Needed: the fixed axle of a toy's free-running rear wheel, 400,000 a year (two in each of 200,000 toys).

All distances are from the end face of the plastic boss that holds it.

- The boss is ABS, 4.4 mm across at its end, and has a blind hole, 1.97 mm across and 6.4 mm deep.
- The wheel is acetal, 2.8 mm wide, with a 2.15 mm bore. It needs 0.2 mm of end play, and must never come off in a child's hands.
- The load is up to 4 N at the middle of the wheel.
- It is pushed in by a hand press, through the wheel, in one stroke.
- The outer end can be touched, and floors may be damp from mopping.

The pin has to be axle and retainer in one, with no clip to fit. A length of steel wire with an upset head does that in one blow, at a rate that suits 400,000 a year.

The shank is 2 mm, so it presses into the 1.97 mm hole and runs free in the wheel. Its length under the head is 9 mm: 3 mm for wheel and end play, and 6 mm in the boss, which stops 0.4 mm short of the bottom. The head therefore sets no play by itself; the press stroke does.

Bending is slight. The grip rings described below widen the outer 1 mm of the hole, so it is reckoned at their outermost groove, 1.92 mm across and 2.9 mm from the middle of the wheel: 4 N x 2.9 mm / 0.695 mm³ = 17 MPa.

A smooth shank alone would grip too weakly: its 0.03 mm of interference presses on the ABS with about 17 MPa. With a friction of 0.2 that holds 0.2 x 17 MPa x 37.7 mm² = 128 N when new, and about half, 64 N, once the plastic has crept. That is 26 N short of the 90 N pull in EN 71-1. So once the head is formed, ten rings are rolled into the shank, as on a ring nail. They are 2.08 mm over their crests and 1.92 mm in the grooves, and take up 4 mm, starting 1 mm from the inner end. They still pass through the wheel's bore, and lie wholly in the boss.

The rings' steep sides face the head. The ABS springs back about 0.02 mm behind each, and yields at about 40 MPa, so they add 10 x π x 2.06 mm x 0.02 mm x 40 MPa = 52 N. The rings widen the outer 1 mm of the hole on their way in, which leaves 5/6 of the friction, 53 N. Together that is 105 N, 15 N more than the pull. A pull test must still prove the hold, and show that no boss splits.

The head is 3.6 mm across and 0.8 high, well over the wheel's bore, and its outer edge is rounded for fingers. A 0.25 mm chamfer at the other end finds the hole. Nickel plating keeps off rust and gives the wheel a smooth surface.

The model, in FreeCAD:

```python
"""Wheel pin. z = 0 is its inner end and z runs outward to the head; the boss's end face lies at z = 6."""

import FreeCAD as App
import Part
from FreeCAD import Vector

SHAFT_D = 2
PIN_POINT = 0.25
WHEEL_PIN_L, PIN_HEAD = 9, (3.6, 0.8)
GRIP_D, GRIP_PITCH, GRIP_RISE, GRIP_Z = (1.92, 2.08), 0.4, 0.3, (1, 5)  # rolled rings that grip the boss: grooves and crests, pitch, length of the gentle side, where they lie

length = WHEEL_PIN_L
top = length + PIN_HEAD[1]

low, high = GRIP_Z
groove, crest = (d / 2 for d in GRIP_D)
rings = [p for k in range(round((high - low) / GRIP_PITCH)) for p in ((groove, low + k * GRIP_PITCH), (crest, low + k * GRIP_PITCH + GRIP_RISE))]

profile = [
    (0, 0),
    (SHAFT_D / 2 - PIN_POINT, 0),
    (SHAFT_D / 2, PIN_POINT),
    (SHAFT_D / 2, low),
    *rings[1:],  # the rings take the place of the plain shank; their steep sides face the head
    (SHAFT_D / 2, high),
    (SHAFT_D / 2, length),
    (PIN_HEAD[0] / 2, length),
    (PIN_HEAD[0] / 2, top),
    (0, top),
]
points = [Vector(r, 0, z) for r, z in profile]
face = Part.Face(Part.makePolygon(points + points[:1]))
pin = face.revolve(Vector(0, 0, 0), Vector(0, 0, 1), 360)

rim = [e for e in pin.Edges if isinstance(e.Curve, Part.Circle) and abs(e.CenterOfMass.z - top) < 0.001]
pin = pin.makeFillet(0.3, rim)

result = pin
Part.show(result)
```
